The main circuit board of a prosthetic knee lies in a shallow bay, and rain must stay out of it. A moulded cover closes the bay with a rectangular collar that faces a flat metal wall. Design the seal between the two.

The collar is 40 x 51.5 mm inside, with 2.5 mm corner radii and a rim 2 mm thick. Closed, the rim stops 1.35 mm from the wall, held there by feet on the cover that take any kneeling load. The feet begin 0.6 mm outside the rim on its two long sides. The flat wall ends 0.5 mm beyond the rim at the top. Inside, the board's edge comes within 0.5 mm of the collar. The board's leads leave through a notch in the rim's lower side, 32 mm wide and 6 mm deep. A rubber grommet fills it, flush with the rim, and stays on the gasket when the cover comes off.

The cover is opened for service now and then. One per leg, 400 a year.

Soft closed-cell foam seals against a moulded rim with little force, so the cover isn't bent by its own seal. The gasket is laser-cut from self-adhesive tape as one closed frame. That leaves no joint to leak and needs no die at 400 a year.

It is 2 mm thick. The 1.35 mm gap squeezes it by 0.65 mm, about a third, which takes up unevenness of the moulding. The feet stop the cover there, so kneeling doesn't crush the foam further. At the notch the band runs on under the grommet, which is glued to it, and the cover presses both down.

The band is 2.8 mm wide: the rim's 2 mm plus 0.4 mm on each side, so that it still covers the rim when stuck down slightly off. Those 0.4 mm stay clear of the feet, the wall's upper edge and the board. Overall it measures 44.8 x 56.3 mm, with a window of 39.2 x 50.7 mm.

CAD program (FreeCAD, mm):

```python
"""Bay gasket."""

import FreeCAD as App
import Part
from FreeCAD import Vector

WALL = 2
COLLAR_HALF, COLLAR_Z, COLLAR_R = 20, (-49, 2.5), 2.5  # inside
GASKET_T = 2
GASKET_EDGE = 0.4


def collar(grow):
    half = COLLAR_HALF + grow
    bottom, top = COLLAR_Z[0] - grow, COLLAR_Z[1] + grow
    block = Part.makeBox(2 * half, top - bottom, GASKET_T, Vector(-half, bottom, 0))
    upright = [e for e in block.Edges if e.BoundBox.ZLength > GASKET_T / 2]
    return block.makeFillet(COLLAR_R + grow, upright)


gasket = collar(WALL + GASKET_EDGE).cut(collar(-GASKET_EDGE))

result = gasket
Part.show(result)
```
